A hollow instrument housing sits on top of a display model, and this is its front or rear panel.
- The housing measures 240 mm wide, 160 deep and 91 high outside. That height includes a 2 mm roof which covers the top edges of all four sides.
- Two end panels meet its inner face, flush with its left and right edges.
- Along the lower edge, two wooden cleats, 30 long and 18 square, are glued to the inner face, 86 mm left and 64 mm right of the middle, as seen from the model's front. They hold the housing down.
- Gold film is stuck all over the outside and creased by hand.
- Worst push: 10 N square to the panel at its top, at which the whole model starts to tip.
- It sits high up, so it must be light. All panels of the housing may come from one sheet.
- Twenty are needed a year.

With only 10 N to bear, the panel can be thin. I take 2 mm ABS sheet, which gives the film a smooth backing and weighs about 45 g a panel. ABS also welds to itself with solvent, so a housing cut from one sheet needs no screws or corner strips.

The panel is a plain rectangle of 240 x 89 mm: full width, and the housing's 91 mm less the roof. The end panels butt against its inner face, which keeps their cut edges out of the front view.

It has no holes, because the cleats are glued on and the film would show any screw head. Routing gives square edges that close the seams, and needs no special tool for twenty a year. A laser would melt a raised rim on the ABS and give off poisonous fumes, hydrogen cyanide among them. The outside is painted gold under the film, with the seams masked, since solvent must reach bare plastic.

CAD program (CadQuery, mm):

```python
"""Large face, lying flat: x counts from its middle, y up from its lower edge, and its outside is on z = 0."""

import cadquery as cq

SHEET = 2  # ABS, thin to keep the weight low down
LARGE_W = 240
LARGE_H = 91

width = LARGE_W
height = LARGE_H - SHEET

result = cq.Workplane("XY").rect(width, height).extrude(-SHEET).translate((0, height / 2, 0))
```
